A small motor drives a cleaning robot's wheels and brushes through a 24:1 worm stage. Design the worm.

- Motor: 7,500 rpm, 1.1 mN·m, 4 mN·m stalled. Its shaft is 2.0 mm, knurled to 2.06, and ends 9.4 mm from the motor's face; the last 0.9 mm taper to 1.6. A nose round it stands out 1.7 mm.
- Wheel: 24 teeth, module 0.5, straight, 20° pressure angle, thinned by 0.08 mm. Its axis crosses 7.2 mm from the motor's face, 9.0 mm from the shaft's axis. A right-handed thread gives the correct direction.
- Room: the housing ends 14.6 mm from the motor's face. The edge of another gear passes 3.6 mm from the shaft's axis.
- The axial position must be right without measuring at assembly.
- Greased; 200,000 a year.

A ratio of 24:1 on 24 teeth needs a single start. The wheel's pitch radius is 6 mm, so a 9 mm centre distance leaves the worm a pitch diameter of 6. It is 7.0 mm over the thread and clears the neighbouring gear by 0.1 mm.

Stalled, the thread pushes with about 4 × 24 × 0.45 / 6 = 7 N. Free-cutting brass takes that, grips a knurled shaft and runs well in grease. The worm is turned, bored and chased in one chucking, so thread and bore share an axis.

The wheel's teeth reach the thread over 6.9 mm, so a length of 10 mm covers them. The bore is blind and 7.2 mm deep: the shaft's end meets its floor when the worm is centred on the wheel, 0.5 mm clear of the nose. The last 0.5 mm stays at the 1.85 mm drill size, since a reamer can't reach the floor. The thread is thinned by 0.08 mm for backlash.

CAD program (build123d, mm):

```python
"""Worm."""

import math
from functools import cache
from build123d import *

FINE_DRAFT = 0.6
SHAFT_D = 2.0
WORM_M = 0.5
WORM_D = 6.0
WORM_L = 10.0
BACKLASH = 0.16
MOTOR_FACE_X = -7.2
MOTOR_SHAFT_OUT = 9.4
WORM_BORE_L, WORM_DRILL_D, WORM_UNREAMED = WORM_L / 2 + MOTOR_FACE_X + MOTOR_SHAFT_OUT, 1.85, 0.5


def turned(*corners):
    """A solid of revolution about Z through corners (r, z) or (r, z, fillet radius)."""
    with BuildPart() as solid:
        with BuildSketch(Plane.XZ) as section:
            Polygon(*[c[:2] for c in corners], align=None)
            for r, z, radius in [c for c in corners if len(c) == 3 and c[2] > 0]:
                fillet(section.vertices().sort_by_distance((r, z, 0))[0], radius)
        revolve(axis=Axis.Z)
    return solid.part


def post(d, root, tip, angle=FINE_DRAFT, lead=0.0):
    """A drafted boss or core pin, d across at its tip, which has a chamfer of lead."""
    spread, way = abs(tip - root) * math.tan(math.radians(angle)), math.copysign(1, tip - root)
    end = [(d / 2, tip - way * lead), (d / 2 - lead, tip)] if lead else [(d / 2, tip)]
    return turned((0, root), (d / 2 + spread, root), *end, (0, tip))


def bore(d, mouth, floor, angle=0.0, lead=0.3):
    """A cored hole, d across at its mouth, which has a lead-in."""
    way, taper = math.copysign(1, floor - mouth), abs(floor - mouth) * math.tan(math.radians(angle))
    return turned((0, mouth), (d / 2 + lead, mouth), (d / 2, mouth + way * lead), (d / 2 - taper, floor), (0, floor))


@cache
def make_worm():
    """One start, right-handed; half the backlash comes off its thread, and half off the wheel. The motor's shaft stops on the floor of its bore.

    The origin is the worm's middle, level with the wheel's axis. The bore opens toward +z, where the motor's face lies at z = 7.2."""
    lead, tip, root = math.pi * WORM_M, WORM_D / 2 + WORM_M, WORM_D / 2 - 1.25 * WORM_M
    half = lambda r: (lead + BACKLASH) / 4 + (r - WORM_D / 2) * math.tan(math.radians(20))
    with BuildPart() as turn:
        with BuildLine() as path:
            Helix(lead, lead, WORM_D / 2)
        with BuildSketch(Plane.XZ):
            Polygon((root, -half(root)), (tip + 0.1, -half(tip + 0.1)), (tip + 0.1, half(tip + 0.1)), (root, half(root)), align=None)
        sweep(path=path.line, is_frenet=True)
    with BuildPart() as worm:
        Cylinder(tip, WORM_L, rotation=(0, 0, 90))
        add(bore(SHAFT_D, WORM_L / 2, WORM_L / 2 - WORM_BORE_L + WORM_UNREAMED, lead=0.2), mode=Mode.SUBTRACT)
        add(post(WORM_DRILL_D, WORM_L / 2, WORM_L / 2 - WORM_BORE_L, 0), mode=Mode.SUBTRACT)
        for k in range(-4, 4):
            with Locations((0, 0, k * lead)):
                add(turn.part, mode=Mode.SUBTRACT)
    return worm.part


result = make_worm()
```
